A soft finger curls because its air chambers spread on top of a strip that keeps its length. We want that strip in equal lengths, so that fingers can be made longer or shorter. You design one length.

It covers 6.5 mm, from the middle of one chamber to the middle of the next. Put x = 0 halfway and z = 0 at the top, where the chambers are bonded. The chambers are 1.4 mm slots at x = ±3.25, open at the bottom, and all take their air from your part. The soft walls above have two sockets, 1.8 mm wide and 1.1 mm deep, at y = ±3.8. Stiff rims, 18 mm wide, stand over both joints.

The finger's total depth leaves you about 8 mm. It bends 11° per length in use and 20° at most, must spring back when vented, and must not leak at 72 kPa. Forty a year, put together by hand.

Equal lengths mean one mould poured again and again, and any two ends must fit. Each end therefore has a tenon on the right and a mortise on the left, seen from outside. The tenons are 3.5 × 2 mm, 2.5 mm long, with 0.1 mm of play for glue. They line up the joint, which lies under a stiff rim and hardly bends.

Silicone of 58 Shore A, 5 mm deep, is stiff enough not to stretch and springs back when the air is let out. The air runs in an open groove, 3 × 3 mm, in the top. The mould's upper half forms it without a core, and it can be wiped clean before bonding. The tenons and mortises lie across the mould's draw, so its two ends must be loose pieces, which slide off lengthwise before the casting is lifted out. About 1.7 mm of rubber is left below the groove.

Two pegs, 1.6 mm across and 1 mm high, locate the soft walls. The underside is hollowed by 0.3 mm over 15 mm. The sides swell to 18 mm under each chamber to match the rims' feet.

The model, in FreeCAD:

```python
"""Base segment."""

import FreeCAD as App
import Part
from FreeCAD import Vector

PITCH = 6.5
FINGER_W = 18
BASE_T = 5
BASE_WAVE = 0.5  # the base's sides swell so much under each chamber
BASE_EDGE_R = 0.6
HOLLOW, HOLLOW_W = 0.3, 15  # of the gripping face across the width, to cradle round things
FLASH_T, FLASH_OUT, FLASH_Z = 0.6, 0.2, -0.5
CHANNEL_W, CHANNEL_H, CHANNEL_R = 3, 3, 1  # an open groove in the base's top, which passes under every chamber
TENON_L, TENON_W, TENON_T, TENON_Y = 2.5, 3.5, 2, 5.5  # two lock each joint of the base, and the rim's feet bridge it
PEG_D, PEG_H, PEG_Y = 1.6, 1, 3.8  # locate each pair of walls on the base
GLUE_PLAY = 0.1
LEAD_IN = 0.3
PEGS = [(0, j * PEG_Y) for j in (-1, 1)]


def slot(x, width, height, depth):
    """A bar with round sides, centred on (x, 0) and extruded along z."""
    r = height / 2
    a = width / 2 - r
    edges = [
        Part.LineSegment(Vector(x - a, -r, 0), Vector(x + a, -r, 0)).toShape(),
        Part.Arc(Vector(x + a, -r, 0), Vector(x + a + r, 0, 0), Vector(x + a, r, 0)).toShape(),
        Part.LineSegment(Vector(x + a, r, 0), Vector(x - a, r, 0)).toShape(),
        Part.Arc(Vector(x - a, r, 0), Vector(x - a - r, 0, 0), Vector(x - a, -r, 0)).toShape(),
    ]
    return Part.Face(Part.Wire(edges)).extrude(Vector(0, 0, depth))


def channel(start, width):
    """The air groove, from x = start past the base's tip end."""
    groove = Part.makeBox(PITCH - start, width, CHANNEL_H, Vector(start, -width / 2, -CHANNEL_H))
    bottom = [e for e in groove.Edges
              if abs(e.CenterOfMass.z + CHANNEL_H) < 1e-4 and e.BoundBox.XLength > PITCH / 2]
    return groove.makeFillet(CHANNEL_R, bottom)


def joint_face(side):
    """A base's joint toward the tip (side 1) or the root (-1), seen from outside: tenon on the right, mortise on the left."""
    turn = App.Rotation(Vector(0, side, 0), Vector(0, 0, 1), Vector(side, 0, 0), "ZXY")
    return App.Placement(Vector(side * PITCH / 2, 0, -BASE_T / 2), turn)


def mortise(side):
    pocket = slot(-TENON_Y, TENON_W + 2 * GLUE_PLAY, TENON_T + 2 * GLUE_PLAY, -TENON_L - GLUE_PLAY)
    return pocket.transformed(joint_face(side).toMatrix())


groove = channel(-PITCH, CHANNEL_W)
sides = (-1, 1)

half, land = FINGER_W / 2, HOLLOW_W / 2
waves = []
for j in (-1, 1):
    points = [Vector(k * PITCH / 2, j * (half - BASE_WAVE * (k % 2 == 0)), 0) for k in range(-2, 3)]
    curve = Part.BSplineCurve()
    curve.interpolate(Points=points, InitialTangent=Vector(1, 0, 0), FinalTangent=Vector(1, 0, 0))
    waves.append(curve.toShape())
ends = [Part.LineSegment(Vector(j * PITCH, BASE_WAVE - half, 0), Vector(j * PITCH, half - BASE_WAVE, 0)).toShape()
        for j in (-1, 1)]
outline = Part.Wire([waves[0], ends[1], waves[1], ends[0]])
part = Part.Face(outline).extrude(Vector(0, 0, -BASE_T))
part = part.makeFillet(BASE_EDGE_R, [e for e in part.Edges
                                     if isinstance(e.Curve, Part.BSplineCurve) and e.CenterOfMass.z < -BASE_T / 2])

left, right = Vector(-PITCH, -land, -BASE_T), Vector(-PITCH, land, -BASE_T)
hollow = Part.Wire([
    Part.Arc(right, Vector(-PITCH, 0, HOLLOW - BASE_T), left).toShape(),
    Part.LineSegment(left, right).toShape(),
])
part = part.cut(Part.Face(hollow).extrude(Vector(2 * PITCH, 0, 0)))

flash = slot(0, FINGER_W + 2 * FLASH_OUT, FLASH_T, 2 * PITCH)
across = App.Rotation(Vector(0, 1, 0), Vector(0, 0, 1), Vector(1, 0, 0), "ZXY")
flash = flash.transformed(App.Placement(Vector(-PITCH, 0, FLASH_Z), across).toMatrix())
part = part.fuse(flash).removeSplitter()

part = part.common(Part.makeBox(PITCH, 2 * FINGER_W, 2 * BASE_T, Vector(-PITCH / 2, -FINGER_W, -1.5 * BASE_T)))
part = part.cut(groove)

for x, y in PEGS:
    peg = Part.makeCylinder(PEG_D / 2, PEG_H, Vector(x, y, 0))
    peg = peg.makeChamfer(LEAD_IN, [e for e in peg.Edges if abs(e.CenterOfMass.z - PEG_H) < 1e-4])
    part = part.fuse(peg)

for side in sides:
    tenon = slot(TENON_Y, TENON_W, TENON_T, TENON_L)
    tenon = tenon.makeChamfer(LEAD_IN, [e for e in tenon.Edges if abs(e.CenterOfMass.z - TENON_L) < 1e-4])
    part = part.fuse(tenon.transformed(joint_face(side).toMatrix()))
    part = part.cut(mortise(side))

result = part.removeSplitter()
Part.show(result)
```
